The 37-way D-sub plug on a wafer polisher's shielded signal cable needs a front shroud that guides the controller's socket, keeps the plug's front insulator in place and carries the shield. Measured forward from the rear shell's flat flange, its mouth lies at 6.3 mm and takes the socket in a D-shaped opening (55.42 x 8.36 mm inside, 2.6 mm corners, sides leaning 10 degrees), the insulator, 0.45 mm larger all round, ends at 0.4 mm in a hollow edge of 0.9 mm radius, and two 3.5 mm tubular rivets with 5 mm heads join the flanges 31.75 mm each side of the middle. Locking screws through the rivets squeeze each joint with 700 N, the hood is 70.4 mm wide and leaves 12.7 mm of height, the bay is dry, and 2,000 are needed a year.

A closed, conducting D with a flange round it suits one drawn sheet: soft steel DC01, 0.4 mm thick, stamped and nickel-plated. Drawing gives the nose no seam on which the socket could catch.

The bend has a radius of 0.5 mm in front and 0.9 mm behind. The insulator's hollow edge beds on the rear radius, so the bend both holds and centres it.

The flange is 69.3 x 12.5 mm. That leaves 0.1 mm above and below in the hood, and 1.1 mm of metal outside each rivet hole. The holes are 3.55 mm across, which the rivets fill as they are set. They lie only 2.0 mm from the nose, so they are pierced after drawing, which would otherwise distort them.

Under a rivet's head, 700 N on 9.7 mm² is 72 MPa, about half of the 140 MPa at which soft steel may yield. Brushing rounds the flange's front edge by 0.2 mm and the nose's rim by 0.1 mm.

The model, in build123d:

```python
"""Front shell. Z points forward from the front face of its flange; the rear shell's flange, from which the brief measures, lies at z = -0.4."""

from math import radians, tan
from build123d import *

FLANGE, LOCK_PITCH, SHELL_T, SHELL_R = (69.3, 12.5), 63.5, 0.4, 0.5
FLANGE_EDGE, RIM_EDGE = 0.2, 0.1  # cut edges are brushed round: the flanges' on their open side, the nose's on both
NOSE, NOSE_L = (55.42, 8.36, 2.6, 10), 5.9  # inside: width, height, corner radius, slope
EYELET_D = 3.55


def d_outline(width, height, radius, slope, grow=0.0):
    """The D shape of a connector's face, wide side up."""
    x, y = width / 2 - radius, height / 2 - radius
    lean = 2 * y * tan(radians(slope))
    with BuildSketch() as sketch:
        Polygon((x, y), (-x, y), (lean - x, -y), (x - lean, -y), align=None)
        offset(amount=radius + grow)
    return sketch.sketch


def top_edges(part):
    return part.edges().group_by(Axis.Z)[-1]


def drawn_form(outline, block, depth, t, r, grow, splay=None):
    """One side of a drawn shell: grow is 0 for its inside and t for its outside. The flange's outside is at z = 0; flaps, if any, splay from it."""
    with BuildPart() as form:
        with BuildSketch(Plane.XY.offset(grow - t)):
            Rectangle(block[0], block[1] - 2 * t + 2 * grow * tan(radians(45 - (splay or 0) / 2)))
        extrude(amount=-8, taper=-(splay or 0))
        if splay is not None:
            fillet(top_edges(form).filter_by(Axis.X), r + grow)
        with BuildSketch(Plane.XY.offset(grow - t)):
            add(d_outline(*outline[:4], outline[4] + grow))
        extrude(amount=depth)
        fillet(form.faces().filter_by(Plane.XY).sort_by(Axis.Z)[1].inner_wires()[0].edges(), r + t - grow)
        fillet(top_edges(form), r + grow)
    return form.part


def front_shell_form(grow):
    return drawn_form((*NOSE, 0), (90, 40), NOSE_L + 1.2, SHELL_T, SHELL_R, grow)


form = front_shell_form
depth = NOSE_L
window = None

with BuildPart() as shell:
    add(form(SHELL_T))
    add(form(0), mode=Mode.SUBTRACT)
    with BuildSketch(Plane.XY.offset(-SHELL_T)):
        RectangleRounded(*FLANGE, 1)
        with GridLocations(LOCK_PITCH, 0, 2, 1):
            Circle(EYELET_D / 2, mode=Mode.SUBTRACT)
        if window:
            add(window, mode=Mode.SUBTRACT)
    extrude(amount=depth + SHELL_T, mode=Mode.INTERSECT)
    fillet(shell.faces().filter_by(Plane.XY).sort_by(Axis.Z)[1].outer_wire().edges(), FLANGE_EDGE)
    if not window:
        fillet(top_edges(shell), RIM_EDGE)

result = shell.part
```
